This is the body of a robot's upper arm. Zero is on the tube's axis, straight above the elbow.

- Tube: turns in a 115 mm bearing from −10 to 3 mm and a 120 mm one from 141 to 154 mm, with a 130 mm seal in front.
- Elbow: 120 mm below. The lower arm's head, 102 mm wide, stands between two 47 mm bearings.
- Rod pin: 178 mm behind, 140 mm below. The rod's eye is 28 mm thick, centred 12 mm right, and pulls or pushes with up to 15.8 kN.
- Roll motor: 109 mm right, flange 20 mm ahead, pilot 40 mm. It drives a layshaft in a 26 mm bearing, 73 mm right and 27 mm up, and a 144 mm wheel behind the rear bearing.

An 18 kg wire feeder rides 72 mm ahead. The tube's drive peaks at 110 N·m and needs a stop. Weight counts at the elbow. Up to 45 °C, dusty. 1,500 a year, no large dies.

Everything here hangs on the lower arm, so the housing is aluminium A356. A cored sand casting joins barrel, gear case, elbow and tail in one piece without a large die.

The barrel holds the tube's bearings with 151 mm between their centres, in a wall about 7 mm thick. Aluminium grows away from steel rings when warm, so both seats are bored 0.05 mm large and the rings are set in retaining compound.

Two cheeks, 11 mm thick, pass the lower arm's head with 3 mm on each side and carry the elbow bearings in bosses bored from outside. Running back, they become the tail. There the pin is held on both sides of the rod, so 15.8 kN does not bend it as a cantilever. Ribs stiffen the cheeks.

The gear case opens to the rear, where its joint, layshaft seat and rear bearing are machined from one side. The motor has a milled seat in front. A boss under the barrel holds the roll stop's pin.

The part in build123d (millimetres):

```python
"""Arm housing."""

import math
from collections import namedtuple
from functools import cache
from build123d import *

CUT = Mode.SUBTRACT
Cut = namedtuple("Cut", "name kind side level places d depth", defaults=((), 0, 0))  # machined from that side, downward from level
Spur = namedtuple("Spur", "module teeth shift start end angle", defaults=(20,))
Ring = namedtuple("Ring", "bore outside width")


def polar(radius, angle, centre=(0, 0)):
    return (centre[0] + radius * math.cos(math.radians(angle)), centre[1] + radius * math.sin(math.radians(angle)))


def circle_of(count, radius, first=0, centre=(0, 0)):
    return [polar(radius, first + 360 * k / count, centre) for k in range(count)]


def both_sides(*places):
    return [(u, side * v) for u, v in places for side in ((1, -1) if v else (1,))]


ELBOW_DROP = 120
LEVER = (-178, -20)  # rod pin from the shoulder, and from the elbow
ROD_ASIDE = -12
BOND = 0.05
SHIM = 0.5  # behind the front bearing; chosen at assembly, from 0.1 to 1, for the preload of the tube's bearings
LEAD_IN = 0.5
PITCH = {3: 0.5, 4: 0.7, 5: 0.8, 6: 1, 8: 1.25, 10: 1.5, 12: 1.5, 16: 1.5}  # M12 and M16 are the fine threads of plugs and glands
CLEAR = {3: 3.4, 4: 4.5, 5: 5.5, 6: 6.6, 8: 9, 10: 11}
ELBOW_BEARING = Ring(25, 47, 15)  # 32005
ROD_BEARING = Ring(20, 47, 20.6)  # 3204
FRONT_BEARING = Ring(95, 120, 13)  # 6819
REAR_BEARING = Ring(90, 115, 13)  # 6818
LAYSHAFT_BEARING = Ring(10, 26, 8)  # 6000
CHEEK_SEAL = Ring(25, 40, 5)
TUBE_SEAL = Ring(110, 130, 12)
Motor = namedtuple("Motor", "flange foot length pilot screw screws nose nose_length shank pin cap_height cap_screws lid_screws glands")
SMALL = Motor(70, 9, 160, 40, 5, circle_of(4, 37.5, 45), 14, 8, 8, 3, 33, both_sides((0, 25), (27, 0)), both_sides((72, 26), (-27, 27)) + [(34, 31)], both_sides((56, 13)))


def centres(a, b):
    return a.module * (a.teeth + b.teeth) / 2


def shifted(places, by):
    return [(u + by[0], v + by[1]) for u, v in places]


ROD_BOSS = ROD_ASIDE - ROD_BEARING.width / 2 - 6  # inner face of the right boss that holds the rod pin; the left one mirrors it about the rod
ELBOW = (0, -ELBOW_DROP)
TAIL_PIN, TAIL_BOSS = (LEVER[0], LEVER[1] - ELBOW_DROP), 40
BARREL_END, BARREL_ROUND, COLLAR_ROUND = 168, 66, 70
BARREL = ((-14, 0), (BARREL_END, 0), (BARREL_END, COLLAR_ROUND, 3), (144, COLLAR_ROUND, 25), (126, BARREL_ROUND, 40), (-14, BARREL_ROUND))
BARREL_ROOM = ((-15, 0), (BARREL_END + 1, 0), (BARREL_END + 1, 57), (136, 57), (130, 59), (20, 59), (12, 53), (-15, 53))
CHEEK = ((128, -14), (-30, -14), (-44, -106, 8), (-208, -106, 16), (-208, -180, 28), (46, -180, 50))
CHEEK_SIDES, ELBOW_OUT = (54, 65), 82
CHEEK_RIBS = [((-135, -140, 6), (-40, -140, 6)), ((110, -28, 6), (60, -129, 6))]  # along the tail, and down the front edge
ROLL_PINION = Spur(1, 13, 0.4, -68, -57)  # from its motor's flange
ROLL_FIRST = Spur(1, 77, -0.4, -47, -38)
ROLL_SECOND = Spur(1, 13, 0.4, -38, -14)
ROLL_WHEEL = Spur(1, 143, -0.4, -33, -17)
ROLL_REACH, ROLL_ANGLE, ROLL_FLANGE = 109, 180, 20
ROLL_MOTOR = polar(ROLL_REACH, ROLL_ANGLE)
LAY_REACH = centres(ROLL_SECOND, ROLL_WHEEL)
LAY_ANGLE = ROLL_ANGLE - math.degrees(math.acos((ROLL_REACH ** 2 + LAY_REACH ** 2 - centres(ROLL_PINION, ROLL_FIRST) ** 2) / (2 * ROLL_REACH * LAY_REACH)))
LAY = polar(LAY_REACH, LAY_ANGLE)
CASE_PLUG, CASE_PLUG_SEAT = (-23, 0), -87  # under the case, between the cheeks
ROLL_STOP_AT = 62
ROLL_STOP_SEAT = -80
ROLL_STOP_BOSS = 44
ROLL_STOP_BORE = 20
ROLL_STOP_GRIP, ROLL_STOP_SCREWS = 20, [(-16, 0), (16, 0)]
CASE_JOINT = -52
CASE_FLOOR = -14
CASE_FRONT = 6
FLANGE_FRONT = -38
CASE = ((0, 0, 91), (-80, 34, 55), (-110, -2, 24))
CASE_ROOM = ((0, 0, 76), (*LAY, 42), (*ROLL_MOTOR, 13))
CASE_FLANGE = (CASE[0], (48, -72, 20), (36, 32, 75), *CASE[1:])
CASE_SCREWS, CASE_DOWELS = [(-42, 87), (84, 78), (98, 6), (49, -83), (-126, 46)], [(-128, 4), (36, 96)]
INNER_CLIP = (-134, -122)
SIDE_PADS = [(20, -4), (134, -4)]
BRACKET_SCREWS = [(-86, -41), (-109, -24)]
LOBE_SCREWS = CASE_SCREWS[1:4]
CLIP_PLATE_SCREWS = [(-152, -116), (-116, -116)]
HOUSING_CUTS = [Cut("cover joint", "face", "-X", CASE_JOINT),
                Cut("bearing face", "pocket", "-X", CASE_FLOOR, [(0, 0)], 124, 1),
                Cut("rear bearing", "bore", "-X", CASE_FLOOR + 1, [(0, 0)], REAR_BEARING.outside + BOND, 16),
                Cut("layshaft bearing", "bore", "-X", CASE_FLOOR, [LAY], LAYSHAFT_BEARING.outside, LAYSHAFT_BEARING.width),
                Cut("layshaft relief", "pocket", "-X", CASE_FLOOR + 8, [LAY], 20, 1),
                Cut("pinion hole", "drill", "-X", CASE_FLOOR, [ROLL_MOTOR], 19, 34),
                Cut("cover screws", "tap", "-X", CASE_JOINT, [place for place in CASE_SCREWS + BRACKET_SCREWS if place not in LOBE_SCREWS], 5, 15),
                Cut("lobe screws", "tap through", "-X", CASE_JOINT, LOBE_SCREWS, 5, FLANGE_FRONT - CASE_JOINT),
                Cut("cover dowels", "ream", "-X", CASE_JOINT, CASE_DOWELS, 4, 6),
                Cut("front face", "face", "+X", BARREL_END),
                Cut("motor seat", "face", "+X", ROLL_FLANGE),
                Cut("motor pilot", "register", "+X", ROLL_FLANGE, [ROLL_MOTOR], SMALL.pilot, 3),
                Cut("motor screws", "tap", "+X", ROLL_FLANGE, shifted(SMALL.screws, ROLL_MOTOR), SMALL.screw, 12),
                Cut("tube seal", "bore", "+X", BARREL_END, [(0, 0)], TUBE_SEAL.outside, 13),
                Cut("front bearing", "bore", "+X", BARREL_END - 13, [(0, 0)], FRONT_BEARING.outside + BOND, 14 + SHIM),

                Cut("clip plate screws", "tap through", "-Y", -CHEEK_SIDES[1], CLIP_PLATE_SCREWS, 5, 11),
                Cut("rod boss", "flank", "-Z", TAIL_PIN[1] - TAIL_BOSS / 2, [(TAIL_PIN[0] + side * TAIL_BOSS / 2, ROD_BOSS) for side in (1, -1)], depth=TAIL_BOSS),
                Cut("plug seat", "pocket", "-Z", CASE_PLUG_SEAT - 5, [CASE_PLUG], 19, 5),
                Cut("oil plug", "tap through", "-Z", CASE_PLUG_SEAT, [CASE_PLUG], 12, 12),
                Cut("stop seat", "pocket", "-Z", ROLL_STOP_SEAT - 3, [(ROLL_STOP_AT, 0)], ROLL_STOP_BOSS + 4, 3),
                Cut("stop pin", "ream through", "-Z", ROLL_STOP_SEAT, [(ROLL_STOP_AT, 0)], ROLL_STOP_BORE, ROLL_STOP_GRIP + 3),
                Cut("stop screws", "tap", "-Z", ROLL_STOP_SEAT, shifted(ROLL_STOP_SCREWS, (ROLL_STOP_AT, 0)), 5, 13),
                Cut("driver access", "drill", "-Y", -CHEEK_SIDES[1], [INNER_CLIP], 11, 11),
                Cut("inner clip screw", "tap through", "+Y", CHEEK_SIDES[1], [INNER_CLIP], 5, 11),
                Cut("pad threads", "tap", "+Y", 78, SIDE_PADS, 8, 10),
                Cut("pin bore, left", "ream through", "+Y", 66, [TAIL_PIN], 25, 63),
                Cut("pin bore, right", "ream", "+Y", 66, [TAIL_PIN], 20, 66 - ROD_BOSS + 25),
                Cut("screw seat", "pocket", "-Y", -70, [TAIL_PIN], 18, 4),
                Cut("pin screw", "drill", "-Y", -66, [TAIL_PIN], CLEAR[10], 14),
                *[cut for side, way in (("+Y", 1), ("-Y", -1)) for cut in (
                    Cut("elbow face", "pocket", side, way * (ELBOW_OUT + 2), [ELBOW], 68, 2),
                    Cut("elbow bearing", "bore", side, way * ELBOW_OUT, [ELBOW], ELBOW_BEARING.outside, 23),
                    Cut("cheek seal", "bore", side, way * 59, [ELBOW], CHEEK_SEAL.outside, 6))]]


def plane_at(axis, level):
    """The plane across an axis. Places on it are (y, z), (x, z) or (x, y)."""
    return {"X": Plane.YZ.offset(level), "Y": Plane.XZ.offset(-level), "Z": Plane.XY.offset(level)}[axis]


def unit(side):
    return Vector(*[(axis == side[1]) * (1 if side[0] == "+" else -1) for axis in "XYZ"])


def disc(d, centre=(0, 0)):
    return Face(Wire.make_circle(d / 2, Plane((*centre, 0))))


def outline(*corners):
    """A polygon; a third number rounds that corner."""
    face = Face(Wire.make_polygon([corner[:2] for corner in corners]))
    for corner in corners:
        if len(corner) > 2:
            face = face.fillet_2d(corner[2], [face.vertices().sort_by_distance((*corner[:2], 0))[0]])
    return face


def oblong(wide, high, corner=0, centre=(0, 0)):
    return outline(*[(centre[0] + u * wide / 2, centre[1] + v * high / 2, corner)[:3 if corner else 2] for u, v in ((1, 1), (-1, 1), (-1, -1), (1, -1))])


def belt(circles, margin=0):
    """The outline that a belt takes round circles (x, y, radius), listed anticlockwise."""
    circles = [(x, y, r + margin) for x, y, r in circles]
    pairs = list(zip(circles, circles[1:] + circles[:1]))
    normals = [math.degrees(math.atan2(b[1] - a[1], b[0] - a[0]) - math.acos((a[2] - b[2]) / math.dist(a[:2], b[:2]))) for a, b in pairs]
    edges = []
    for k, (a, b) in enumerate(pairs):
        wrap = (normals[k] - normals[k - 1]) % 360
        edges.append(Edge.make_three_point_arc(*[polar(a[2], normals[k] - wrap * share, a) for share in (1, 0.5, 0)]))
        edges.append(Edge.make_line(polar(a[2], normals[k], a), polar(b[2], normals[k], b)))
    return Face(Wire(edges))


def pad(sketch, axis, start, end, draft=0, edge=0):
    """A sketch extruded along an axis from start to end, with draft, and rounded at the end."""
    way = unit(("+" if end > start else "-") + axis)
    face = plane_at(axis, start) * sketch
    with BuildPart() as feature:
        extrude(face if face.normal_at().dot(way) > 0 else -face, abs(end - start), taper=draft)
        if edge:
            fillet(feature.faces().sort_by(Axis((0, 0, 0), way))[-1].edges(), edge)
    return feature.part


def revolved(corners, axis="Z"):
    """A section turned about z (corners are radius, z) or about x (corners are x, radius)."""
    with BuildPart() as feature:
        revolve(Plane.XZ * outline(*corners), Axis.Z if axis == "Z" else Axis.X)
    return feature.part


def drill_point(d):
    return d / 2 * math.tan(math.radians(20))


def hole_section(cut):
    """Radius and depth of each corner of a hole."""
    d, deep = cut.d, cut.depth
    if cut.kind == "tap":
        core, drilled = d - PITCH[d], deep + 2 * PITCH[d]
        return [(0, 0), (d / 2, 0), (d / 2, deep), (core / 2, deep), (core / 2, drilled), (0, drilled + drill_point(core))]
    if cut.kind == "ream":
        core, drilled = d - 0.2, deep + 1
        return [(0, 0), (d / 2, 0), (d / 2, deep), (core / 2, deep), (core / 2, drilled), (0, drilled + drill_point(core))]
    if cut.kind == "ream to point":  # of a 118 degree jobber drill
        return [(0, 0), (d / 2, 0), (d / 2, deep), (0, deep + 0.3 * d)]
    if cut.kind == "bore":
        return [(0, 0), (d / 2 + LEAD_IN, 0), (d / 2, LEAD_IN), (d / 2, deep), (0, deep)]
    if cut.kind == "groove":
        return [(0, 0), (d / 2, 0), (d / 2, deep), (0, deep)]
    if cut.kind == "sink":  # for ISO 10642 heads
        return [(0, 0), (1.12 * d, 0), (CLEAR[d] / 2, 1.12 * d - CLEAR[d] / 2), (CLEAR[d] / 2, deep), (0, deep)]
    if cut.kind == "spigot":
        return [(d[0] / 2 - LEAD_IN, 0), (d[1] / 2, 0), (d[1] / 2, deep), (d[0] / 2, deep), (d[0] / 2, LEAD_IN)]
    return [(0, -0.5), (d / 2, -0.5), (d / 2, deep), (0, deep)]


def holes(cut):
    """What one machining feature takes away, a solid for each place."""
    axis, way = cut.side[1], unit(cut.side)
    if cut.kind in ("face", "flank"):
        return []
    if cut.kind == "slot":
        return [pad(belt([(*place, cut.d / 2) for place in cut.places]), axis, cut.level, cut.level - cut.depth * sum(way))]
    hole = revolved([(r, -depth) for r, depth in hole_section(cut)])
    return [Plane(plane_at(axis, cut.level).from_local_coords(place), z_dir=way).location * hole for place in cut.places]


def machine(cuts):
    """Takes the listed holes, bores and seats out of the piece that is being built."""
    add([hole for cut in cuts for hole in holes(cut)], mode=CUT)


def grow(piece, boss, radius):
    """Adds a boss or rib to the casting that is being built, with a fillet round its root."""
    add(boss)
    fillet(piece.edges(Select.NEW), radius)


@cache
def housing_casting():
    with BuildPart() as housing:
        add(revolved(BARREL, "X"))
        grow(housing, pad(disc(ROLL_STOP_BOSS, (ROLL_STOP_AT, 0)), "Z", 0, ROLL_STOP_SEAT - 3), 5)
        grow(housing, pad(belt(CASE), "X", CASE_JOINT, CASE_FRONT, edge=12), 10)
        grow(housing, pad(belt(CASE_FLANGE), "X", CASE_JOINT, FLANGE_FRONT, edge=4), 4)
        add(pad(oblong(SMALL.flange + 1, SMALL.flange + 4, 8, (ROLL_MOTOR[0] - 0.5, ROLL_MOTOR[1])), "X", ROLL_FLANGE, -4, edge=4))
        for side in (1, -1):
            add(pad(outline(*CHEEK), "Y", side * CHEEK_SIDES[0], side * CHEEK_SIDES[1], edge=3))
            grow(housing, pad(disc(72, ELBOW), "Y", side * CHEEK_SIDES[0], side * (ELBOW_OUT + 2), draft=8), 6)
            add(pad(disc(TAIL_BOSS, TAIL_PIN), "Y", *((2 * ROD_ASIDE - ROD_BOSS, 66) if side > 0 else (ROD_BOSS, -70))))
            add([pad(belt(rib), "Y", side * 60, side * 69, edge=3) for rib in CHEEK_RIBS])
        add([pad(belt([(x, z - 10, 11), (x, z + 14, 11)]), "Y", 56, 78, edge=2) for x, z in SIDE_PADS])
        add(revolved(BARREL_ROOM, "X"), mode=CUT)
        add(pad(belt(CASE_ROOM), "X", CASE_JOINT - 10, CASE_FLOOR, edge=2), mode=CUT)
    return housing.part


with BuildPart() as housing:
    add(housing_casting())
    machine(HOUSING_CUTS)

result = housing.part
```
